In the lid of a 1200 °C tube furnace, an insulating block over each zone carries half of that zone's heating coils. Sizes count from the tube's axis and the zone's middle.

- Quartz tube, 150 mm outside.
- Eight coils, 21 mm across and 252 mm long, each with a 16 mm ceramic tube inside that keeps its turns upright, lie along the tube on a 213 mm circle, 22.5° apart, the first 11.25° above the joint. They must radiate to the tube and not fall out, with the lid shut or open at 65°. Wire up to 1270 °C.
- Links between coils stand 13.5 mm beyond their ends.
- Two 5 mm rods, 141 mm from the middle, run from the outermost coils up to 138 mm, inward to 20 mm either side of centre, and out through the back.
- The block fits between side boards 284 mm apart, under a board 162 mm up, and fills 300 mm between soft blankets.
- M6 support screws enter from both sides, 125 mm up and 115 mm either side of the middle. Their tips are 116 mm from the centre plane.
- 120 a year.

The block must insulate, stand 1270 °C wire and hang in a lid, so I cut it from alumina fibre of 1500 °C grade. At about 400 kg/m³ it weighs some 4 kg with its coils.

The coils lie in 22 mm slots. A 198 mm chamber bore cuts into each slot and opens a mouth 15.5 mm wide. The coil sees the tube through it, but at 21 mm across, with its hot turns kept upright by the ceramic tube, it cannot drop out.

At both ends a recess 240 mm across and 18 mm deep gives the links room. Grooves 7 mm wide in one end lead the two rods to the back; they are open at the end face, so the bent rods can be laid in.

Four 6.2 mm holes, 28 mm deep, take the support screws in the block's solid corners, far from the slots. The screws reach 25.5 mm in, so the fibre bears 39 N / (4 × 6 × 25.5 mm²) = 0.06 MPa. The slots are drilled before the bore is milled, while the drill still has material all round.

The model, in FreeCAD:

```python
"""Upper muffle, drawn upside down: the tube's axis is the x axis, x = 0 is the zone's middle, and the block's back points to -z."""

import math
import FreeCAD as App
import Part
from FreeCAD import Vector

SIDES = (-1, 1)
LINER = 1
ZONE_L = 300
BOARD = 48
HEATER_W = 283
HEATER_H = 162
CHAMBER_D = 198
LINING_H = HEATER_H + BOARD
TRAY_DEEP = LINING_H + LINER
ANCHOR_X = 115
ANCHOR_Z = -125
ANCHOR_HOLE = 6.2
ANCHOR_DEEP = 28
COIL_D = 21
COIL_WIRE = 1.8
COIL_CIRCLE = 213
COILS = 8  # in each bank
COIL_ANGLES = [(k + 0.5) * 180 / COILS for k in range(COILS)]
COIL_SPOTS = [(COIL_CIRCLE / 2 * math.cos(math.radians(a)), -COIL_CIRCLE / 2 * math.sin(math.radians(a))) for a in COIL_ANGLES]
SLOT_D, LINK_ROOM_D, LINK_ROOM = 22, 240, 18  # the chamber opens each slot to a mouth of 15.5, which keeps its coil in
COIL_BORE = COIL_D - 2 * COIL_WIRE
TAIL_D = 5
TAIL_BEND = 8
TAIL_Y = 20
TAIL_CRANK = 138
TAIL_END = TRAY_DEEP + 25
TAIL_SIDE, TAIL_Z = COIL_SPOTS[0][0], COIL_SPOTS[0][1] - (COIL_BORE - TAIL_D) / 2
TAIL_GROOVE = 7

X = Vector(1, 0, 0)
Y = Vector(0, 1, 0)


def tail_corners(side):
    """A tail's way in y and z, from its coil to its terminal."""
    return [(side * TAIL_SIDE, TAIL_Z), (side * TAIL_SIDE, -TAIL_CRANK), (side * TAIL_Y, -TAIL_CRANK), (side * TAIL_Y, -TAIL_END)]


def tail_groove(side):
    """A tail's groove, which starts in the link room and runs out below the block."""
    half = TAIL_GROOVE / 2
    way = [Vector(ZONE_L / 2 - LINK_ROOM, y, z) for y, z in tail_corners(side)]
    shift = Vector(0, side * half, -half)
    points = [p + shift for p in way] + [p - shift for p in reversed(way)]
    radii = [0, TAIL_BEND + half, TAIL_BEND - half, 0] * 2
    edges = []
    ends = []
    for k, (p, r) in enumerate(zip(points, radii)):
        u = (points[k - 1] - p).normalize()
        v = (points[(k + 1) % len(points)] - p).normalize()
        a, b = p + u * r, p + v * r
        if ends:
            edges.append(Part.LineSegment(ends[-1], a).toShape())
        if r:  # the bends are all square
            middle = p + (u + v) * (r * (1 - math.sqrt(0.5)))
            edges.append(Part.Arc(a, middle, b).toShape())
        ends.append(b)
    edges.append(Part.LineSegment(ends[-1], ends[0]).toShape())
    return Part.Face(Part.Wire(edges)).extrude(X * (2 * LINK_ROOM))


def half_shell():  # cut from a vacuum-formed fibre block
    block = Part.makeBox(ZONE_L, HEATER_W, HEATER_H, Vector(-ZONE_L / 2, -HEATER_W / 2, -HEATER_H))
    block = block.cut(Part.makeCylinder(CHAMBER_D / 2, ZONE_L, Vector(-ZONE_L / 2, 0, 0), X))
    slot = Part.makeCylinder(SLOT_D / 2, ZONE_L, Vector(-ZONE_L / 2, 0, -COIL_CIRCLE / 2), X)
    for a in COIL_ANGLES:
        block = block.cut(slot.rotated(Vector(0, 0, 0), X, 90 - a))
    for i in SIDES:  # room for the links between the coils
        block = block.cut(Part.makeCylinder(LINK_ROOM_D / 2, 2 * LINK_ROOM, Vector(i * ZONE_L / 2 - LINK_ROOM, 0, 0), X))
    for j in SIDES:  # grooves for the tails
        block = block.cut(tail_groove(j))
    return block.removeSplitter()


muffle = half_shell()
for j in SIDES:
    for i in SIDES:
        start = Vector(i * ANCHOR_X, j * HEATER_W / 2 - ANCHOR_DEEP, ANCHOR_Z)
        muffle = muffle.cut(Part.makeCylinder(ANCHOR_HOLE / 2, 2 * ANCHOR_DEEP, start, Y))

result = muffle
Part.show(result)
```
